- Holds a door latch's cam in its latched and open positions against vibration in transport.
- Cam wheel: radius 27 mm, with V notches 3 deep every 90°, flanks 55° from the radius. It turns 90° between the two positions.
- Mounting: two oblong posts, 9.1 x 3.1, long side along the row. They stand 30.5 to one side of the cam's axis, 50 above and below it.
- Room: 5 mm of height between the posts' shoulders and a cover, which shuts the spring in.
- The latch has 1.7 N m in all, most of it needed elsewhere.
- No metal. Dry running, -20 to 60 °C, washed at 70 °C.
- 200,000 a year, for many openings each.

Metal is ruled out, so the spring must be a plastic that recovers after many bends: acetal. The posts are 100 mm apart, which suits a long leaf held at both ends, with a V-shaped nose in the middle.

The leaf is 1.5 mm thick and 4.7 mm high. With the nose out of its notch, the leaf is bent by about 3.0 mm. Over the 88 mm between the eyes, that strains the leaf by 12 x 3.0 x 1.5 / 88² = 0.7%. The force is then roughly 3 N, which costs the key less than 0.1 N m.

In a notch the nose still presses with 0.5 mm of bend, so the cam doesn't rattle. Its tip has a radius of 2.4 mm, which leaves 0.9 mm inside the bend and at most 1% of strain there, and the nose still fits the notch. A tip of 1.6 mm would leave only 0.1 mm inside. So sharp a corner multiplies the bending strain there by about 3.6, to as much as 2.6%, and acetal that is bent many times can crack from it.

The oblong eyes can't turn on their posts, so the leaf's ends stay clamped and it keeps its stiffness. It is moulded from one eye, so that the melt runs along the leaf without a weld line at the nose.

The model, in CadQuery:

```python
"""Detent spring. A leaf between two oblong eyes, which can't turn on their posts; its nose presses into a notch of the cam's wheel.
Drawn unbent. x and y count from the cam's axis; the posts' shoulders are at z = -8."""

from math import radians, sin, tan
import cadquery as cq

WHEEL_R = 27
NOTCH_DEPTH = 3
NOTCH_ANGLE = 55
LEAF_X, LEAF_Y, LEAF_T, LEAF_Z, LEAF_H, LEAF_EYE = -30.5, 50, 1.5, -8, 4.7, (9, 3)
LEAF_POSTS = [(LEAF_X, -LEAF_Y), (LEAF_X, LEAF_Y)]
NOSE_R, NOSE_ANGLE, NOSE_PRELOAD = 2.4, 40, 0.5  # the tip's radius leaves 0.9 inside the bend, against cracks

bend = NOSE_R - LEAF_T / 2
centre = NOTCH_DEPTH - WHEEL_R - NOSE_R / sin(radians(NOTCH_ANGLE)) + NOSE_PRELOAD
tip = centre + bend / sin(radians(NOSE_ANGLE))


def bends(offset):
    """Sharp corners of the leaf's face at this distance from its middle line."""
    x = LEAF_X + offset
    nose = tip + offset / sin(radians(NOSE_ANGLE))
    half = (nose - x) * tan(radians(NOSE_ANGLE))
    return [(x, -half), (nose, 0), (x, half)]


front, back = bends(LEAF_T / 2), bends(-LEAF_T / 2)
plane = cq.Workplane("XY", origin=(0, 0, LEAF_Z))

leaf = (
    plane.moveTo(LEAF_X + LEAF_T / 2, -LEAF_Y)
    .polyline(front, includeCurrent=True)
    .lineTo(LEAF_X + LEAF_T / 2, LEAF_Y)
    .lineTo(LEAF_X - LEAF_T / 2, LEAF_Y)
    .polyline(back[::-1], includeCurrent=True)
    .lineTo(LEAF_X - LEAF_T / 2, -LEAF_Y)
    .close()
    .extrude(LEAF_H)
)
front_radii = (3 - LEAF_T / 2, bend + LEAF_T / 2, 3 - LEAF_T / 2)
back_radii = (3 + LEAF_T / 2, bend - LEAF_T / 2, 3 + LEAF_T / 2)
for (x, y), radius in zip(front + back, front_radii + back_radii):
    corner = cq.selectors.NearestToPointSelector((x, y, LEAF_Z + LEAF_H / 2))
    leaf = leaf.edges("|Z").edges(corner).fillet(radius)

eyes = plane.pushPoints(LEAF_POSTS).slot2D(*[size + 2 * LEAF_T for size in LEAF_EYE], angle=90).extrude(LEAF_H)
holes = plane.pushPoints(LEAF_POSTS).slot2D(*LEAF_EYE, angle=90).extrude(LEAF_H)

result = leaf.union(eyes).cut(holes)
```
